A small DC motor lies level in the gear case of a window robot. Its round body is clamped, but something must stop it from turning. That is this part's job. Positions are from the shaft's axis, seen on the motor's face.

- Motor face: a boss 6.4 mm across and 1.7 mm high, and two M3 threads, 4 mm deep, at 8.5 mm to the left and right.
- The case offers two plastic ledges 9.67 mm below the axis. One runs from 2.5 to 5.5 mm on one side, the other from 9.8 to 13 mm on the other side.
- Stops on these ledges stand 1.1 mm in front of the motor's face.
- The case is 26.2 mm wide here, centred on the axis.
- Motor torque is limited to 18 mN m, either way.
- The case is greased. 200,000 a year are needed.

The stops leave 1.1 mm in front of the motor, so the part is a flat plate of 1 mm steel, screwed to the motor's face. Its straight lower edge lies 9.67 mm below the axis and stands on both ledges. Whichever way the motor pushes, one ledge takes the torque. The nearer one, with its middle 4 mm from the axis, sees 18 / 4 = 4.5 N.

The plate is 25 mm wide, so it reaches the outer ledge and clears the case by 0.6 mm a side. It ends 6 mm above the axis, as nothing bears there. A 6.5 mm hole fits over the boss, and two 3.2 mm holes take the M3 screws.

It is stamped from galvanised sheet, which needs no further coating in a greased case. One compound die cuts holes and outline together, so the edge that carries the torque stays true to the holes.

The model, in build123d:

```python
"""Motor plate. Screwed to the motor's face; its lower edge stands on the base and takes the motor's torque."""

import math
from build123d import *

BIG_CLEAR = 3.2
WHEEL_D = 30
AXLE_Z = WHEEL_D / 2
WORM_M = 0.6
WORM_D = 7.2
WHEEL_WORMWHEEL_Z = 34
SPUR_M = 0.7
LAY_PINION_Z = 10
AXLE_GEAR_Z = 28
LAY_X = -6
LAY_Z = AXLE_Z + math.sqrt((SPUR_M * (LAY_PINION_Z + AXLE_GEAR_Z) / 2) ** 2 - LAY_X**2)
WORM_Z = LAY_Z + (WORM_D + WORM_M * WHEEL_WORMWHEEL_Z) / 2
MOTOR_BOSS_D = 6.4
MOTOR_HOLES = 17
PLATE_T, PLATE_W, PLATE_Z, PLATE_UP = 1, 25, 31, 6
CUT = Mode.SUBTRACT


def oblong(x0, x1, y0, y1, corner=0):
    face = Face.make_rect(abs(x1 - x0), abs(y1 - y0)).moved(Pos((x0 + x1) / 2, (y0 + y1) / 2))
    return face.fillet_2d(corner, face.vertices()) if corner else face


with BuildPart() as plate:
    with BuildSketch():
        add(oblong(-PLATE_W / 2, PLATE_W / 2, PLATE_Z - WORM_Z, PLATE_UP, 1.5))
        Circle(MOTOR_BOSS_D / 2 + 0.05, mode=CUT)
        with GridLocations(MOTOR_HOLES, 1, 2, 1):
            Circle(BIG_CLEAR / 2, mode=CUT)
    extrude(amount=PLATE_T)

result = plate.part
```
